Each side of a painting robot's wrist fork has a belt drive that must be closed against paint and knocks, and one design has to fit both sides. Measured from the wrist's bend axis and the joint with its gasket, the fork's flat side is 72.4 mm high, ends in a radius of about 36.5 mm in front and is usable to about 235 mm behind, where it narrows; a 42 mm pulley on the axis stands 24.7 mm high, on one side over a cap 62 mm across, and a motor plate, 44 mm long and 62 mm wide and adjustable by 2 mm either way, has its middle 175 mm behind the axis on one side and 110 mm on the other. The cover should add little to the fork's width, comes off when a belt or motor is changed, and is made 400 times a year.

This is a shallow tray that gets bumped, so I cast it in A356 in sand and face the joint. A pattern is cheap enough for 400 a year.

The outline is 264 x 72 mm with round ends, which follow the front of the fork and stay on its narrowing rear. The tray is 30 mm high with a 3.5 mm wall, so its roof clears the pulley by 1.8 mm. Sides lean by 1.5° to leave the sand. Outer edges are rounded by 9 mm and inner ones by 5.5, which keeps the wall even.

Six M4 screws pass through columns inside, and their heads bear 12 mm below the top. The middle pair stands 142 mm behind the axis, between the places of the two motor plates, so one casting serves both sides. Fillets of 2 mm lead the columns into the roof and the walls, because in sharp corners the sand crumbles and the metal can tear. They still clear the motor plates.

No screw stands in front of 48 mm behind the axis. The stiffness of the tray has to press the gasket there, which a water test must confirm.

The part in build123d (millimetres):

```python
"""Belt cover."""

import math
from typing import NamedTuple
from build123d import *

DRAFT = 1.5  # degrees, on the sides; the columns inside lean by about 1
PITCH = {2: 0.4, 3: 0.5, 4: 0.7, 5: 0.8, 6: 1, 8: 1.25, 10: 1.5, 12: 1.75}
TAP_DRILL = {2: 1.6, 3: 2.5, 4: 3.3, 5: 4.2, 6: 5, 8: 6.8, 10: 8.5, 12: 10.2}
CLEAR = {2: 2.4, 3: 3.4, 4: 4.5, 5: 5.5, 6: 6.6, 8: 9, 10: 11, 12: 13.5}
POINT = 140  # drill point
ADD = Mode.ADD
CUT = Mode.SUBTRACT


def xyz(axis, level, spot=(0, 0)):
    """The point at that level along an axis; a spot is (y, z) on X, (x, z) on Y and (x, y) on Z."""
    u, v = spot[:2]
    return Vector({"X": (level, u, v), "Y": (u, level, v), "Z": (u, v, level)}[axis[-1]])


def way(side):
    return xyz(side, -1 if side[0] == "-" else 1)


def facing(side, level, spot=(0, 0), turn=0):
    """A place whose z points to that side."""
    return Plane(xyz(side, level, spot), xyz(side, 0, (1, 0)), way(side)).location * Rot(0, 0, turn)


def grid(us, vs):
    return [(u, v) for u in us for v in vs]


def rect(u0, u1, v0, v1, r=0):
    return [(u0, v0, r), (u1, v0, r), (u1, v1, r), (u0, v1, r)]


def corners(points, closed=True):
    """Each corner as (in, middle of its arc or None, out). A third number rounds a corner; a negative one chamfers it."""
    out = []
    for k, p in enumerate(points):
        here, size = Vector(p[:2]), p[2] if len(p) > 2 else 0
        if not size or not closed and k in (0, len(points) - 1):
            out.append((here, None, here))
            continue
        a, b = ((Vector(q[:2]) - here).normalized() for q in (points[k - 1], points[(k + 1) % len(points)]))
        half = math.radians(a.get_angle(b)) / 2
        back = size / math.tan(half) if size > 0 else -size
        middle = here + (a + b).normalized() * (size / math.sin(half) - size) if size > 0 else None
        out.append((here + a * back, middle, here + b * back))
    return out


def sketch(points, place=lambda p: p):
    """A flat face inside these corners."""
    edges, marks = [], corners(points)
    for (a, middle, b), (after, _, _) in zip(marks, marks[1:] + marks[:1]):
        if middle is not None:
            edges.append(Edge.make_three_point_arc(place(a), place(middle), place(b)))
        elif (a - b).length > 1e-6:
            edges.append(Edge.make_line(place(a), place(b)))
        if (b - after).length > 1e-6:
            edges.append(Edge.make_line(place(b), place(after)))
    return Face(Wire(edges))


def turned(axis, profile, centre=(0, 0), mode=ADD, side=1):
    """Revolves a profile of (diameter, level), drawn on that side, about an axis."""
    half = [(p[0] / 2, *p[1:]) for p in profile]
    face = sketch(half, lambda p: xyz(axis, p.Y, (centre[0] + side * p.X, centre[1])))
    return revolve(face, Axis(xyz(axis, 0, centre), way(axis)), mode=mode)


def prism(axis, points, a, b, mode=ADD, taper=0):
    """Extrudes an outline from level a to level b."""
    face = sketch(points, lambda p: xyz(axis, a, (p.X, p.Y)))
    along = way(axis) * math.copysign(1, b - a)
    return extrude(face if face.normal_at().dot(along) > 0 else -face, abs(b - a), dir=along, taper=taper, mode=mode)


def drafted(axis, points, a, b, parting=0, edge=0):
    """A cast block from level a to b, widest at the parting, with rounded end edges."""
    with BuildPart() as block:
        for end in (a, b):
            if end != parting:
                prism(axis, points, parting, end, taper=DRAFT)
        if edge:
            ends = [e for e in block.edges() if any(all(abs(v.center().dot(way(axis)) - end) < 1e-4 for v in e.vertices()) for end in (a, b) if end != parting)]
            fillet(ends, edge)
    return block.part


def cone_tip(d, angle=POINT):
    return d / 2 / math.tan(math.radians(angle / 2))


class Holes(NamedTuple):
    """A pattern of holes that start at a level and run in from a side. kind: drill, ream or tap; head: counterbore (d, depth)."""

    side: str
    level: float
    spots: list
    d: float
    depth: float
    kind: str = "drill"
    through: bool = True
    head: tuple = (0, 0)

    @property
    def drilled(self):
        """Depth of the drill's full diameter."""
        return self.depth + (0 if self.through else {"drill": 0, "ream": 1, "tap": 3 * PITCH.get(self.d, 1.5)}[self.kind])

    @property
    def drill(self):
        return {"drill": self.d, "ream": round(self.d - 0.2, 2), "tap": TAP_DRILL.get(self.d, self.d - 1.5)}[self.kind]

    def seats(self, lift=0):
        """Where the screws' heads bear."""
        return [facing(self.side, self.level, s) * Pos(0, 0, lift - self.head[1]) for s in self.spots]

    def threads(self):
        ends = [(p.position, (p * Pos(0, 0, self.head[1] - self.depth)).position) for p in self.seats()]
        return [{"male": False, "d": self.d, "pitch": PITCH[self.d], "from": list(a), "to": list(b)} for a, b in ends]


def clearance(side, level, spots, m, depth, sunk=0):
    return Holes(side, level, spots, CLEAR[m], depth, head=({2: 4.4, 3: 6, 4: 8, 5: 10, 6: 11, 8: 15, 10: 18, 12: 20}[m], sunk) if sunk else (0, 0))


def drill(*patterns):
    tools = []
    for h in patterns:
        profile = [(0, 0), *([(h.head[0], 0), (h.head[0], -h.head[1])] if h.head[1] else []), (h.d, -h.head[1]), (h.d, -h.depth)]
        if h.drilled > h.depth:
            profile += [(h.drill, -h.depth), (h.drill, -h.drilled)]
        profile.append((0, -h.drilled - (0 if h.through else cone_tip(h.drill))))
        tool = Solid.revolve(sketch([(d / 2, z) for d, z in profile], lambda p: Vector(p.X, 0, p.Y)), 360, Axis.Z)
        tools += [facing(h.side, h.level, s) * tool for s in h.spots]
    add(tools, mode=CUT)


COVER_X, COVER_R, COVER_H, COVER_WALL = (-228, 36), 36, 30, 3.5
COVER_SPOTS = grid((-48, -142), (-28.5, 28.5)) + grid((-214,), (-18, 18))
COVER_OUTLINE = rect(*COVER_X, -COVER_R, COVER_R, COVER_R - 0.5)
COVER_INSIDE = rect(COVER_X[0] + COVER_WALL, COVER_X[1] - COVER_WALL, COVER_WALL - COVER_R, COVER_R - COVER_WALL, COVER_R - COVER_WALL - 0.5)
COVER_HOLES = clearance("+Z", COVER_H + 1, COVER_SPOTS, 4, COVER_H + 1, 13)


def cover_skin():
    return drafted("Z", COVER_OUTLINE, 0, COVER_H, edge=9)


def cover_room():
    with BuildPart() as column:
        turned("Z", [(0, 0), (12, 0), (13, COVER_H), (0, COVER_H)])
    with BuildPart() as room:
        add(drafted("Z", COVER_INSIDE, 0, COVER_H - COVER_WALL, edge=5.5))
        # Each column is turned so that the seam of its face lies in the wall, clear of the fillets.
        add([Pos(*spot, 0) * Rot(0, 0, math.copysign(115, spot[1])) * column.part for spot in COVER_SPOTS], mode=CUT)
        roots = [e for e in room.edges() if (e @ 0.5).Z > 1 and any(math.dist(tuple(e @ 0.5)[:2], spot) < 7 for spot in COVER_SPOTS)]
        fillet(roots, 2)  # where the columns meet the roof and the walls
    return room.part


with BuildPart() as cover:
    add(cover_skin())
    add(cover_room(), mode=CUT)
    drill(COVER_HOLES)

result = cover.part
```
